- Closes the oil-filled gear housing of a robot's wrist, carries its two motors, and is clamped between housing and forearm.
- Datum: the forearm's axis; y toward the motors' side, z across.
- Motors at y 74, z ±28: 40 mm pilot, four M4 on a 63 circle, an O-ring in the flange round the pilot, and a shaft seal. Their pinions are 22 mm across and reach into the housing.
- Gear shafts end at y 101, z ±28, with a 12 mm washer and screw standing 4.2 mm out of the housing.
- Through the plate to the forearm: M5 screws at y 36 and 70, z ±62; M6 at y 111, z 0; 4 mm dowels at y 84, z ±62.
- Housing threads for the plate alone: M4 at y 53 and 96, z ±60.
- Openings in the housing's face, to be sealed in: 39 mm round each gear shaft, 27 mm round each pinion, and a room between them at y 48 to 79, z ±37.5.
- Hoses run along the forearm's axis in a 50 mm passage, which stays free.
- The joint carries about 85 N m at rest.
- 300 a year.

The plate fixes the distance between each motor's pinion and its gear, 27 mm, so its bores must be exact. It is milled from 6061 plate. At 12 mm it is thick enough for threads and pockets that don't break through.

Each motor sits in a 40 H7 pilot, 3 mm deep, with a 24 mm hole behind it for the pinion. The motors' M4 threads are blind, so oil can't creep out along the screws. Pockets 17 mm wide and 6.5 mm deep clear the gear shafts' ends and leave 5.5 mm of metal, or 2.5 mm where they just overlap the motors' pilots.

One O-ring groove runs round both gear openings, 2 mm wide and 1.15 mm deep for a 1.5 mm cord. It leaves the screw holes to housing and forearm outside, so none of them needs a seal.

The joint's screws and dowels pass straight through. Four M4 screws with sunk heads hold the plate on by itself, so the wrist stays shut and full of oil when it is off the arm.

The part in build123d (millimetres):

```python
"""Wrist motor plate. Its x is the brief's y, and its y the brief's z; the housing's face lies on z = 0, the motors' and forearm's on z = -12."""

import math
from typing import NamedTuple
from build123d import *

LEAD_IN = 0.5
PITCH = {3: 0.5, 4: 0.7, 5: 0.8, 6: 1, 8: 1.25, 10: 1.5, 12: 1.75, 16: 2}
CLEAR = {3: 3.4, 4: 4.5, 5: 5.5, 6: 6.6, 8: 9, 10: 11, 12: 13.5, 16: 18}
GLANDS = {1.5: (2, 1.15), 2: (2.5, 1.6)}  # O-ring cord: the groove's width and depth, for a squeeze of 23 and 20 %
FOREARM_HALF = 66
FOREARM_TOP = 125
SPUR_MODULE = 1
SPUR_PINION = 20
SPUR_WHEEL = 34
SPUR_CENTRES = SPUR_MODULE * (SPUR_PINION + SPUR_WHEEL) / 2
PLATE_T, SHAFT_Y, SHAFT_Z = 12, 101, 28


class Motor(NamedTuple):
    """An AC servo motor with brake and absolute encoder; its flange lies on z = 0 and its shaft points up."""
    name: str
    side: float
    flange: float
    lengths: tuple  # stator, brake, encoder
    pilot: float
    circle: float
    screw: int
    shaft: float
    reach: float
    collar: float
    key: tuple
    end_screw: int
    grams: float
    socket: tuple  # the power socket's thread, pitch and length
    lead: float  # the diameter of the power and brake cable


KEY_3 = (3, 3, 10, 1.8)
SMALL = Motor("AC servo motor 55 square, 200 V 0.4 kW, 0.85 N m at 4,500 rpm, 6,000 rpm at most, with shaft seal, 90 V brake and absolute encoder", 55, 7, (78, 26, 20), 40, 63, 4, 9, 25, 5, KEY_3, 3, 1400, (12, 1, 8), 7)


def lift(view, u, v, h):
    """The point (u, v) of a view, h along the third axis."""
    return Vector({"xy": (u, v, h), "xz": (u, h, v), "yz": (h, u, v)}[view])


def contour(corners, inset=0.0):
    """Start, middle and end of each rounded corner (u, v, radius) of an outline, moved inward by inset."""
    p = [Vector(u, v) for u, v, _ in corners]
    hand = math.copysign(1, sum(a.cross(b).Z for a, b in zip(p, p[1:] + p[:1])))
    arcs = []
    for k, (_, _, r) in enumerate(corners):
        a, b = (p[k] - p[k - 1]).normalized(), (p[(k + 1) % len(p)] - p[k]).normalized()
        turn = math.atan2(a.cross(b).Z, a.dot(b))
        tip = p[k] + Vector(-a.Y - b.Y, a.X + b.X) * (hand * inset / (1 + a.dot(b)))
        r = max(r - math.copysign(1, turn * hand) * inset, 1) if r else 0
        leg = r * math.tan(abs(turn) / 2)
        arcs.append((tip - a * leg, tip + (b - a).normalized() * (r / math.cos(turn / 2) - r), tip + b * leg))
    return arcs


def outline(view, corners, h=0.0, inset=0.0):
    arcs = [[lift(view, q.X, q.Y, h) for q in arc] for arc in contour(corners, inset)]
    edges = []
    for arc, following in zip(arcs, arcs[1:] + arcs[:1]):
        if (arc[0] - arc[2]).length > 1e-6:
            edges.append(Edge.make_three_point_arc(*arc))
        if (arc[2] - following[0]).length > 1e-6:
            edges.append(Edge.make_line(arc[2], following[0]))
    return Face(Wire(edges))


def both_sides(half):
    """An outline from its half with v > 0."""
    return half + [(u, -v, r) for u, v, r in half[::-1] if v]


def circle(d, angles, u=0, v=0):
    """Places on a pitch circle."""
    return [(u + d / 2 * math.cos(math.radians(a)), v + d / 2 * math.sin(math.radians(a))) for a in angles]


def spaced(count, first=0):
    return [first + 360 * k / count for k in range(count)]


def grid(us, vs):
    return [(u, v) for u in us for v in vs]


VIEWS = {"x": "yz", "y": "xz", "z": "xy"}


def side(name, h, points=((0, 0),)):
    """The plane that looks toward name ("+x" ... "-z") at h, and points of that view on it."""
    view = VIEWS[name[1]]
    plane = Plane(lift(view, 0, 0, h), lift(view, 1, 0, 0), lift(view, 0, 0, int(name[0] + "1")))
    hand = round(plane.y_dir.dot(lift(view, 0, 1, 0)))
    return plane, [(p[0], p[1] * hand, *p[2:]) for p in points]


class Holes(NamedTuple):
    """Like holes in a face. kind: through, blind, flat (bottom), ream, tap, tap through, tap only (in a bore). head: counterbore (d, depth). above: metal over the face."""
    plane: Plane
    points: list
    d: float
    depth: float
    kind: str = "through"
    head: tuple = ()
    above: float = 0
    fine: float = 0

    @property
    def pitch(self):
        return self.fine or PITCH[self.d]

    @property
    def drill(self):
        """Diameter and full depth of the drilled hole."""
        if self.kind.startswith("tap"):
            return round(self.d - self.pitch, 2), self.depth + (3 * self.pitch if self.kind == "tap" else 0.5)
        return (round(self.d - 0.2, 1), self.depth + 1) if self.kind == "ream" else (self.d, self.depth + 0.5 * (self.kind == "through"))

    def places(self, high=0):
        return [self.plane.location * Pos(u, v, high - (self.head[1] if self.head else 0)) for u, v in self.points]

    def solids(self):
        d, deep = self.drill
        if self.kind == "tap only":
            return [at * stepped([(self.d, self.depth)], 0, 0) for at in self.places()]
        steps = [self.head] * bool(self.head) + [(self.d, self.depth)] * (self.kind in ("tap", "ream")) + [(self.d if self.kind == "tap through" else d, deep)]
        tool = stepped(steps, self.above, 0 if self.kind == "flat" else 0.3 * d)
        return [self.plane.location * Pos(u, v) * tool for u, v in self.points]


class Seat(NamedTuple):
    """A stepped bore (d, depth, FIT if something is seated in it), led in at its mouth and at each seat. cored: the hole that is there before."""
    plane: Plane
    points: list
    steps: list
    cored: float = 0
    above: float = 0
    lead: float = LEAD_IN

    def solids(self):
        tool = stepped(self.steps, self.above, 0, 0 if self.above else self.lead)
        return [self.plane.location * Pos(u, v) * tool for u, v in self.points]


class Groove(NamedTuple):
    """An O-ring's groove in a face, along an outline."""
    plane: Plane
    corners: list
    cord: float = 1.5

    @property
    def place(self):
        return self.plane.location * Pos(0, 0, -GLANDS[self.cord][1] / 2)

    def solids(self):
        wide, deep = GLANDS[self.cord]
        outer, inner = (outline("xy", self.corners, inset=way * wide / 2).outer_wire() for way in (-1, 1))
        return [self.plane.location * Solid.extrude(Face(outer, [inner]), (0, 0, -deep))]


FIT = "H7"


def ledges(steps):
    """The width of the ledge before each inner seat that has room for a lead-in, by the seat's diameter."""
    return {b[0]: (a[0] - b[0]) / 2 for a, b in zip(steps, steps[1:]) if FIT in b and a[0] - b[0] > 4 * LEAD_IN}


def stepped(steps, above, point, lead=0):
    profile, z, leads = [(0, above)], above, {**dict.fromkeys(ledges(steps), LEAD_IN), steps[0][0]: lead}
    for d, depth, *_ in steps:
        profile += [(d / 2 + leads.get(d, 0), z), (d / 2, z - leads.get(d, 0)), (d / 2, -depth)]
        z = -depth
    return Solid.revolve(Face(Wire.make_polygon([(r, 0, h) for r, h in dict.fromkeys(profile + [(0, z - point)])])), 360, Axis.Z)


def machine(features):
    """Faces, pockets and bores one by one, then all holes."""
    holes = [f for f in features if isinstance(f, Holes)]
    for cuts in [[f] for f in features if not isinstance(f, Holes)] + [holes] * bool(holes):
        add([solid for f in cuts for solid in f.solids()], mode=Mode.SUBTRACT)


def motor_holes(motor, u=0, v=0):
    return circle(motor.circle, spaced(4, 45), u, v)


def drive_cuts(shafts, motors):
    return [Seat(*side("+z", 0, shafts), [(17, 6.5)]),
            Seat(*side("-z", -PLATE_T, motors), [(SMALL.pilot, 3, FIT), (24, PLATE_T + 0.5)]),
            Holes(*side("-z", -PLATE_T, [p for at in motors for p in motor_holes(SMALL, *at)]), 4, 6.5, "tap")]


WRIST_SCREW_Y, WRIST_SCREW_Z = (36, 70), 62
WRIST_POINTS = grid(WRIST_SCREW_Y, (-WRIST_SCREW_Z, WRIST_SCREW_Z))
WRIST_DOWEL_POINTS = grid((84,), (-WRIST_SCREW_Z, WRIST_SCREW_Z))
TIE_SCREW_POINT = (111, 0)
WRIST_SHAFTS, WRIST_MOTORS = grid((SHAFT_Y,), (SHAFT_Z, -SHAFT_Z)), grid((SHAFT_Y - SPUR_CENTRES,), (SHAFT_Z, -SHAFT_Z))
WRIST_PLATE = both_sides([(25.5, FOREARM_HALF + 1, 4), (100, FOREARM_HALF + 1, 5), (FOREARM_TOP, 42, 5)])
WRIST_PLATE_GROOVE = Groove(*side("+z", 0, both_sides([(43.5, SHAFT_Z + 21, 12), (SHAFT_Y + 21, SHAFT_Z + 21, 21), (SHAFT_Y + 21, SHAFT_Z - 21, 21), (SHAFT_Y - 8, SHAFT_Z - 21, 6.5)])))
PLATE_SCREW_POINTS = grid((53, 96), (-60, 60))  # they keep the wrist shut when it is off the arm
WRIST_PLATE_HOLES = Holes(*side("-z", -PLATE_T, PLATE_SCREW_POINTS), CLEAR[4], PLATE_T, head=(8, 4.5))
WRIST_PLATE_CUTS = drive_cuts(WRIST_SHAFTS, WRIST_MOTORS) + [WRIST_PLATE_GROOVE, WRIST_PLATE_HOLES, Holes(*side("+z", 0, WRIST_POINTS), CLEAR[5], PLATE_T), Holes(*side("+z", 0, [TIE_SCREW_POINT]), CLEAR[6], PLATE_T),
                                                             Holes(*side("+z", 0, WRIST_DOWEL_POINTS), 4, PLATE_T + 0.5, "ream")]

with BuildPart() as plate:
    extrude(outline("xy", WRIST_PLATE), PLATE_T, dir=(0, 0, -1))
    machine(WRIST_PLATE_CUTS)

result = plate.part
```
